Two locker doors, one above the other, swing on one hidden pin that is dropped in from above and must pull out the same way for service; 600 pins are needed a year, for use in rain. From the deck on which it stands, it passes three 4 mm lugs with 6.3 mm holes, at 0, 246 and 492 mm, door bushes of 6.2 mm bore and springs 8.6 mm wide inside, and a keeper plate lies over it at 499 mm. These may stand up to 1.5 mm out of line as the pin comes in, and somebody pressing down on an open door with 100 N at its edge, 364 mm out, loads two bushes 228 mm apart, each centred 6.9 mm from a lug.

Pressing down on the door puts 100 × 364 / 228 = 160 N on each bush. At 6.9 mm from the lug that bends a 6 mm pin with 52 MPa, far below what hard-drawn stainless takes, so the diameter that suits the bushes is strong enough. It runs with 0.2 mm of play in them.

The pin is 498.5 mm long. It stands on the deck, passes the top lug by 2.5 mm, and leaves 0.5 mm under the keeper, so nothing has to hold it along its length.

Both ends have a 1.5 mm chamfer, which finds the next lug, bush or spring when that is 1.5 mm off. Type 301 needs no coating that the bushes could wear through. The bar is bought hard-drawn to size, and only cut, faced and chamfered.

CAD program (CadQuery, mm):

```python
"""Hinge rod."""

import cadquery as cq

DECK_Z = 300
ROD_D = 6
ROD_POINT = 1.5
TRAY_Z = 797
TRAY_T = 2
TRAY_TOP = TRAY_Z + TRAY_T

result = (
    cq.Workplane("XY")
    .circle(ROD_D / 2)
    .extrude(TRAY_TOP - DECK_Z - 0.5)
    .edges("%CIRCLE")
    .chamfer(ROD_POINT)
)
```
